In a robotic mower the blade motor's cup slides up and down in a round sleeve, and a height spindle 68 mm from its axis keeps it from turning with the motor. This part backs the spindle up from the opposite side. Take the chassis floor as zero. A boss on the floor, 20.5 mm high, has a 7.95 mm hole, 54 mm from the blade's axis. The cup has an eye with a 9 mm bore on the same line. The eye reaches from 92 to 110.5 mm at the highest cut and travels 45 mm down from there. The motor's peak torque is 0.7 N m. The cup must slide freely, guided by its sleeve alone, and the inside is dry apart from condensation. One per mower, 8,000 mowers a year.

If the spindle no longer holds the cup, 0.7 N m at 54 mm puts 13 N on this part. With the eye at its highest, that force acts up to 90 mm above the boss. An 8 mm rod then sees 13 x 90 / 50 = 23 MPa and bends by under 0.1 mm, so a plain round rod is enough.

Its length is 120 mm: 20.5 mm in the boss, and 9.5 mm to spare above the eye at the top of the stroke. The eye's 1 mm of play lets the sleeve do the guiding, and allows the cup to turn by only about half a degree each way.

The rod is stainless 304, because rust would make the eye stick. It is cut from wire and finished on a cold header, with a 0.6 mm chamfer at each end. The foot is knurled to hold in the boss.

The model, in OpenSCAD:

```openscad
// Cutter rod.

$fn = 96;

rod_d = 8;
rod_l = 120;
chamfer = 0.6;

// From its knurled foot at z = 0.
module cutter_rod_profile() {
    r = rod_d / 2;
    polygon([
        [0, 0],
        [r - chamfer, 0],
        [r, chamfer],
        [r, rod_l - chamfer],
        [r - chamfer, rod_l],
        [0, rod_l]
    ]);
}

rotate_extrude() cutter_rod_profile();
```
